Four drone arms meet under the body floor. We need the piece that clamps their roots from below, 5,000 a year.

From the body centre (x right, y forward), M3 screws come up through it at (±29, ±27) and (±23, ±37.5), into the arms and the floor. Four other M3 screws already hold the arm tails at (±15.25, ±15.25). Their heads, 5.7 mm across and 1.65 mm high, hang below the arms, and must come out without this piece being removed. M2 heads up to 4 mm across pass at (±10, ±10).

At full thrust the inner tip of each root presses down with about 290 N. A 20 mm strap goes round the body at y 0 and must not creep along it. Customers also want two M3 holes on the centre line for accessories. The ground is 12 mm below the arms, so keep it thin.

A flat plate under all four roots lets the arms' loads balance across it, at an estimated 80 MPa. Phenolic won't bear that repeatedly, so flight needs carbon laminate. For fitting and assembly I rout it from 3 mm phenolic laminate, 86 x 67 mm, just large enough to surround the eight clamping screws. It leaves 9 mm to the ground, or 7.35 mm under the screw heads.

The tail screws get 6.2 mm holes, which their 5.7 mm heads pass freely. The heads sit 1.35 mm inside the plate's lower face, and each screw can be withdrawn with the plate in place. The M2 heads get 4.4 mm holes.

Each side is stepped in over a length of 22 mm, so a 20 mm strap lies in the step and can't slide forward or back. The accessory holes are at y ±38.5. The outline is the same in all four quarters, so the plate can't be fitted the wrong way round.

The model, in build123d:

```python
"""Lower plate. The clamp under the arm roots."""

from build123d import *

PLATE_T = 3
M3_CLEAR = 3.4
BOARD_M3, BOARD_M2 = 30.5, 20
ACCESS_M3, ACCESS_M2 = 6.2, 4.4  # pass an M3 button head, and an M2 socket or pan head
ROOT_NUT = (29, 27)
ROOT_POST = (23, 37.5)
LOWER_QUARTER = [(23, 43, 8), (28, 40.5, 4), (34, 26.5, 4), (30.5, 17, 12), (30, 12.5, 1), (28.5, 11, 2)]  # each side is stepped in for a 20 mm strap
KEEL_Y = 38.5  # two accessory holes on the centre line
QUADRANTS = [(-1, 1), (1, 1), (1, -1), (-1, -1)]  # front left, front right, rear right, rear left


def four(x, y):
    return [(sx * x, sy * y) for sx, sy in QUADRANTS]


def across_y(half):
    """A whole outline from its right half."""
    return half + [(-x, y, r) for x, y, r in reversed(half) if x]


def across_x(half):
    """A whole outline from its upper half."""
    return half + [(x, -y, r) for x, y, r in reversed(half) if y]


def outline(corners):
    """A sketch through the corners, each rounded to its own radius."""
    with BuildSketch(mode=Mode.PRIVATE) as sketch:
        with BuildLine():
            Polyline([c[:2] for c in corners], close=True)
        make_face()
        for x, y, radius in corners:
            if radius:
                fillet(sketch.vertices().sort_by_distance((x, y, 0))[0], radius)
    return sketch.sketch


with BuildPart() as plate:
    extrude(outline(across_y(across_x(LOWER_QUARTER))), PLATE_T, dir=(0, 0, 1))
    with Locations(four(*ROOT_NUT) + four(*ROOT_POST) + [(0, KEEL_Y), (0, -KEEL_Y)]):
        Hole(M3_CLEAR / 2)
    with GridLocations(BOARD_M3, BOARD_M3, 2, 2):
        Hole(ACCESS_M3 / 2)
    with GridLocations(BOARD_M2, BOARD_M2, 2, 2):
        Hole(ACCESS_M2 / 2)

result = plate.part
```
